- Brings all of a robot's cables and its air supply into the back of the base.
- Datum: the base's back face, its middle plane and its underside.
- Opening: 264 mm wide and 145 mm high from the underside. M6 threads stand 157 mm up at 0 and ±110 mm, and 40 mm up at ±142 mm.
- To carry: nine M23 sockets, each with a 28 mm square flange and four M3 screws on a 32 mm circle, and one M16 air fitting.
- Two cable clamps 220 mm inside the face, 10 mm above the underside, centred 44 mm to one side and 78 mm to the other. Each takes two M6 screws, 61 and 52 mm apart.
- The cables have slack to let the panel stand 250 mm out for plugging. Pulls on them must not reach the sockets.
- Oil mist, knocks.
- 400 a year.

The clamps have to come out with the sockets, or nobody could reach them. So I make one L-shaped sheet: an upright panel, 300 mm wide, and a tongue that reaches 240 mm into the base. Drawn 250 mm out, the clamps stand clear of the back face.

The tongue is 240 mm wide, 12 mm clear of the opening on each side. It runs 4 mm above whatever the base stands on.

I choose 6 mm S235 because the clamps screw straight into it, and M6 then has a full diameter of thread. The M3 socket screws are tapped into it too, so the sockets need no loose nuts behind the panel.

Six sockets sit in a lower row at 44 mm pitch. Three more and the air fitting sit 42 mm above them. Laser cutting gives the outline and the large holes, one bend with a 6 mm inside radius gives the shape, and the small holes are drilled and tapped.

The model, in FreeCAD:

```python
"""Connector plate, drawn lying on the panel's outer face.

z = 0 is that face, 6 mm outside the base's back face, and +z runs into the base.
x = 0 is 16 mm above the base's underside, and +x points down.
y = 0 is the middle plane, and +y points to the side of the clamp that is 44 mm off it.
"""

import math
import FreeCAD as App
import Part
from FreeCAD import Vector


def polar(radius, angle):
    return radius * math.cos(math.radians(angle)), radius * math.sin(math.radians(angle))


def circle(d, count, first=0):
    return [polar(d / 2, first + 360 * k / count) for k in range(count)]


def grid(xs, ys):
    return [(x, y) for x in xs for y in ys]


BASE_BACK = 450
THICK, RADIUS = 6, 6
BASE_L, BASE_W = 150, 300
FLANGE_H, FLANGE_W = 234, 240  # height over the bend
CORNER_R = 10
PANEL_SOCKETS, AIR_INLET_AT = grid((-36,), (-110, -66, -22, 22, 66, 110)) + grid((-78,), (-88, 0, 88)), (-78, 44)
SOCKET_CIRCLE = 32
PANEL_HOLE = 23.5
AIR_INLET_HOLE = 17
ARM_BUNDLE = 33
SWIVEL_BUNDLE = 24
CLAMP_Z = BASE_BACK + THICK - 230
SCREW_HOLE = 6.6  # M6 clearance
SOCKET_THREAD = 3
CLAMP_THREAD = 6


def clamp_ears(bore):
    return [s * (bore / 2 + 14) for s in (-1, 1)]


PANEL_SCREWS = grid((16 - 157,), (-110, 0, 110)) + grid((16 - 40,), (-142, 142))
SOCKET_SCREWS = [(x + dx, y + dy) for x, y in PANEL_SOCKETS for dx, dy in circle(SOCKET_CIRCLE, 4, 45)]
PANEL_CLAMP_SCREWS = [44 + y for y in clamp_ears(ARM_BUNDLE)] + [-78 + y for y in clamp_ears(SWIVEL_BUNDLE)]


def fold():
    """Makes the base, bend and flange of the bent sheet."""
    top = RADIUS + THICK + FLANGE_H
    y0, y1 = -FLANGE_W / 2, FLANGE_W / 2

    base = Part.makeBox(BASE_L, BASE_W, THICK, Vector(-BASE_L, -BASE_W / 2, 0))
    corners = [e for e in base.Edges
               if abs(e.Length - THICK) < 1e-6 and e.CenterOfMass.x < -BASE_L + 1]
    base = base.makeFillet(CORNER_R, corners)

    profile = Part.Face(Part.makePolygon([
        Vector(0, y0, 0), Vector(0, y1, 0), Vector(0, y1, THICK), Vector(0, y0, THICK), Vector(0, y0, 0)]))
    bend = profile.revolve(Vector(0, 0, RADIUS + THICK), Vector(0, -1, 0), 90)

    flange = Part.makeBox(THICK, FLANGE_W, FLANGE_H, Vector(RADIUS, y0, RADIUS + THICK))
    corners = [e for e in flange.Edges
               if abs(e.Length - THICK) < 1e-6 and e.CenterOfMass.z > top - 1]
    flange = flange.makeFillet(CORNER_R, corners)

    return base.fuse([bend, flange]).removeSplitter()


PANEL_CUTOUTS = [(*xy, PANEL_HOLE) for xy in PANEL_SOCKETS] + [(*AIR_INLET_AT, AIR_INLET_HOLE)]
# threads at their major diameter
PANEL_HOLES = [(*xy, SCREW_HOLE) for xy in PANEL_SCREWS] + [(*xy, SOCKET_THREAD) for xy in SOCKET_SCREWS]


def make_connector_plate():
    tools = [Part.makeCylinder(d / 2, THICK + 2, Vector(x, y, -1)) for x, y, d in PANEL_CUTOUTS + PANEL_HOLES]
    tools += [Part.makeCylinder(CLAMP_THREAD / 2, THICK + 2, Vector(RADIUS - 1, y, CLAMP_Z), Vector(1, 0, 0))
              for y in PANEL_CLAMP_SCREWS]
    return fold().cut(tools)


result = make_connector_plate()
Part.show(result)
```
